Each leg of a steel picking cart ends in one of these, and a castor bolts on underneath; 1,200 a year. The leg is a tube, 25 mm across the cart and 40 mm along it. The castor's top plate is 70 mm across by 94 mm along, with four M8 bolts on a 50 x 74 mm pattern, and its centre lies 10.5 mm outboard of the leg's centre, which keeps the lane between the wheels free. Reckon with 2 kN on a castor, a third of the full load; its wheel trails 25 mm from the swivel axis in any direction. Two 3 mm gussets, 33 mm apart, will be welded on the outboard side and reach 30 mm out from the leg.

I match the castor's own plate, 70 x 94 mm, so that it is backed right to its edges and nothing sticks out further than the castor does. The four 9 mm holes follow its M8 pattern. Corners are rounded to 6 mm, as shins pass close by.

The leg's outer face is 2 mm outboard of the swivel axis. With the wheel trailing outward, the load acts 23 mm beyond that face: 2 kN x 23 mm = 46 N m. A 4 mm plate alone would see about 180 MPa, too near the 235 MPa yield of S235. The gussets take that bending, so 4 mm is enough, and it welds well to a thin tube.

It is a flat laser part, welded to leg and gussets and powder coated with the cart.

The part in build123d (millimetres):

```python
"""Foot plate."""

from build123d import *

SIDES = (-1, 1)
CLEAR = {3: 3.4, 4: 4.5, 5: 5.5, 6: 6.6, 8: 9, 10: 11}


def four(x, y):
    return [(i * x, j * y) for j in SIDES for i in SIDES]


FOOT_PLATE = (70, 94)
FOOT_PLATE_T = 4
FOOT_BOLTS = four(25, 37)


def holes(diameter, places):
    with Locations(*places):
        Circle(diameter / 2, mode=Mode.SUBTRACT)


with BuildPart() as part:
    with BuildSketch():
        RectangleRounded(*FOOT_PLATE, 6)
        holes(CLEAR[8], FOOT_BOLTS)
    extrude(amount=FOOT_PLATE_T)

result = part.part
```
